An air actuator's two racks (module 1.5, 20 degrees, 33 mm wide, pitch lines 12 mm either side of the axis, 2,490 N each at 8 bar) turn this shaft and a valve by 90 degrees. At both ends of the turn a tooth gap of each rack faces the axis, and the adapter's and the cam's squares lie parallel to the racks. Heights are from the racks' middle: from below it enters a 32 mm bore at -42.5 (band 3 x 1.4, O-ring 28.5 x 2), a 14.1 mm bearing at 31.2 to 37.5 and a 14.3 mm hole to 45 (O-ring 11.5 x 1.5), then 2.5 mm of washers and a 14 mm circlip; a 13.94 mm square adapter fills -41.5 to -27.5, and a cam fills 18 to 31, its 16 mm square hole cut at one corner 8.8 mm from the axis. The cam's stop reacts with 60 Nm and 6 kN sideways at 27.5; the air is moist, the 20 mm top follows VDI/VDE 3845 with M6 thread and turns an indicator, whose 10 mm wide hole sits on two flats at 58 to 65, one of them facing 45 degrees clockwise of the cam's cut corner as seen from above, and 4,000 are needed yearly.

Racks 12 mm from the axis at module 1.5 call for 16 teeth. At 8 bar a tooth bends at about 2,490 N / (26 x 1.5 mm²) x 3 for its form = 190 MPa, so I chose 42CrMo4. The shaft is turned from bar, then hobbed and broached, and nickel plated against moist air.

Since it enters from below, it grows downward: a 13.95 mm journal, the cam's square, 27 mm over the teeth and a 31.6 mm foot. A 20 mm waist on each side of the teeth lies below their roots, so the hob runs out freely.

The cam's square is 15.84 mm, with one corner cut so that the cam fits one way only. The stop bends the journal most at its shoulder, 3.4 mm below the bearing's middle, at no more than 6,000 N x 3.4 mm / 267 mm³ = 76 MPa.

The foot has a 14 mm square socket, 15.5 mm deep. A 14.5 mm hole goes deeper, guides the broach and takes its chips. The O-ring grooves squeeze their cords by 15% and 17%.

The part in CadQuery (millimetres):

```python
"""Pinion."""

from math import cos, pi, radians, sin, tan
import cadquery as cq

DRILL_POINT = tan(radians(31))
PITCH = {3: 0.5, 5: 0.8, 6: 1, 8: 1.25, 16: 2}
DRIVE_PLAY = 0.06
SMALL_GROOVE = 2
BASE_Z = -42.5
TOP_Z = 45
TAPS = {"cap": (6, 14), "F05": (6, 11), "F07": (8, 12), "top": (5, 10), "pad": (5, 8), "pinion": (6, 14)}  # size, depth
MODULE, TEETH, PRESSURE_ANGLE, BACKLASH, GEAR_Z = 1.5, 16, radians(20), 0.1, 13
PITCH_R = MODULE * TEETH / 2
FOOT_BORE, FOOT_D, FOOT_Z, FOOT_TOP = 32, 31.6, BASE_Z + 0.5, -30.5
FOOT_BAND_Z = -40.5
FOOT_SEAL_Z = -34
FOOT_SEAL_D = 28.6
FOOT_GROOVE = 2.65
SOCKET = 14
SOCKET_H = 15.5
SOCKET_MOUTH = 20
PILOT_D, PILOT_DEPTH = 14.5, 22  # guides the broach, and takes its chips
WAIST_Z, WAIST_CONE = -21.5, 3.5  # room for the hob to run out
WAIST_D = 20
JOURNAL_D = 13.95
TOP_SEAL_Z = 41.5
TOP_SEAL_D = 11.8
CAM_Z = 18
CAM_T = 13
CAM_SQUARE, CAM_KEY = 16, 8.8  # wider than the top O-ring; one corner is cut off, so the cam fits one way only
CAM_PLAY = 0.16  # more than the sintered square scatters; the stop screws take it up
THRUST_T = 1.5
SHIM_T = 1
PINION_CLIP_D = 13.4
PINION_CLIP_GROOVE = 1.1
PINION_CLIP_Z = TOP_Z + THRUST_T + SHIM_T
PINION_TOP, FLATS, FLATS_Z, SLOT = TOP_Z + 20, 10, 54, 4  # VDI/VDE 3845: 20 high, slot 4 x 4
BAND_ROOM = 1.5
BAND_GROOVE = 3.15


def groove(root_d, outside_d, middle, width):
    """The corners of a groove in a rising profile."""
    return [(outside_d / 2, middle - width / 2), (root_d / 2, middle - width / 2), (root_d / 2, middle + width / 2), (outside_d / 2, middle + width / 2)]


def tapped(size, depth):
    """A blind tapped hole down from the origin; the drill goes two pitches further."""
    thread = cq.Workplane("XY").circle(size / 2).extrude(-depth)
    return thread.faces("<Z").workplane().circle((size - PITCH[size]) / 2).extrude(2 * PITCH[size])


CAM_LEAD = [(WAIST_D / 2, CAM_Z + CAM_T - 1.5), (CAM_SQUARE / 2 - 0.6, CAM_Z + CAM_T)]  # centres the cam on its way on


def pinion_profile():
    foot, waist, tip, top = FOOT_D / 2, WAIST_D / 2, PITCH_R + MODULE, JOURNAL_D / 2
    pilot, floor = PILOT_D / 2, FOOT_Z + PILOT_DEPTH
    return [(0, floor + pilot * tan(radians(20))), (pilot, floor), (pilot, FOOT_Z + (SOCKET_MOUTH / 2 - pilot) * DRILL_POINT), (SOCKET_MOUTH / 2, FOOT_Z), (foot, FOOT_Z),
            *groove(FOOT_BORE - 2 * BAND_ROOM, FOOT_D, FOOT_BAND_Z + BAND_GROOVE / 2, BAND_GROOVE),
            *groove(FOOT_SEAL_D, FOOT_D, FOOT_SEAL_Z, FOOT_GROOVE), (foot, FOOT_TOP), (tip, FOOT_TOP), (tip, WAIST_Z - WAIST_CONE),
            (waist, WAIST_Z), (waist, -GEAR_Z), (tip, -GEAR_Z), (tip, GEAR_Z), (waist, GEAR_Z), *CAM_LEAD, (top, CAM_Z + CAM_T),
            *groove(TOP_SEAL_D, JOURNAL_D, TOP_SEAL_Z, SMALL_GROOVE), *groove(PINION_CLIP_D, JOURNAL_D, PINION_CLIP_Z + PINION_CLIP_GROOVE / 2, PINION_CLIP_GROOVE),
            (top, PINION_TOP - 0.5), (top - 0.5, PINION_TOP), (0, PINION_TOP)]


def tooth_gap():
    """The space between two involute teeth, about the x axis."""
    base, root, tip = PITCH_R * cos(PRESSURE_ANGLE), PITCH_R - 1.25 * MODULE, PITCH_R + MODULE + 0.2
    start = pi / TEETH / 2 + BACKLASH / 2 / PITCH_R - (tan(PRESSURE_ANGLE) - PRESSURE_ANGLE)
    rolls = [k / 5 * ((tip / base) ** 2 - 1) ** 0.5 for k in range(6)]
    flank = [(base * (cos(start + t) + t * sin(start + t)), base * (sin(start + t) - t * cos(start + t))) for t in rolls]
    opposite = [(x, -y) for x, y in reversed(flank)]
    return (
        cq.Workplane("XY")
        .moveTo(root, -flank[0][1])
        .lineTo(root, flank[0][1])
        .lineTo(*flank[0])
        .spline(flank[1:], includeCurrent=True)
        .lineTo(tip + 1, 0)
        .lineTo(*opposite[0])
        .spline(opposite[1:], includeCurrent=True)
        .close()
        .extrude(GEAR_Z, both=True)
    )


pinion = cq.Workplane("XZ").polyline(pinion_profile()).close().revolve(360, (0, 0, 0), (0, 1, 0))

gap = tooth_gap()
for k in range(TEETH):
    pinion = pinion.cut(gap.rotate((0, 0, 0), (0, 0, 1), (k + 0.5) * 360 / TEETH))

pinion = pinion.cut(cq.Workplane("XY", origin=(0, 0, FOOT_Z)).rect(SOCKET, SOCKET).extrude(SOCKET_H))

for flat, angles in ((CAM_SQUARE / 2, (0, 90, 180, 270)), (CAM_KEY, (225,))):
    side = cq.Workplane("XY", origin=(flat - CAM_PLAY / 2, 0, CAM_Z)).box(WAIST_D, WAIST_D, CAM_T, centered=(False, True, False))
    for angle in angles:
        pinion = pinion.cut(side.rotate((0, 0, 0), (0, 0, 1), angle))

flats = (
    cq.Workplane("XY", origin=(0, 0, FLATS_Z))
    .pushPoints([(FLATS - DRIVE_PLAY / 2, 0), (-FLATS + DRIVE_PLAY / 2, 0)])
    .rect(FLATS, JOURNAL_D)
    .extrude(PINION_TOP - FLATS_Z)
)
slot = cq.Workplane("XY", origin=(0, 0, PINION_TOP)).rect(JOURNAL_D, SLOT).extrude(-SLOT)
pinion = pinion.cut(flats).cut(slot).cut(tapped(*TAPS["pinion"]).translate((0, 0, PINION_TOP)))

result = pinion
```
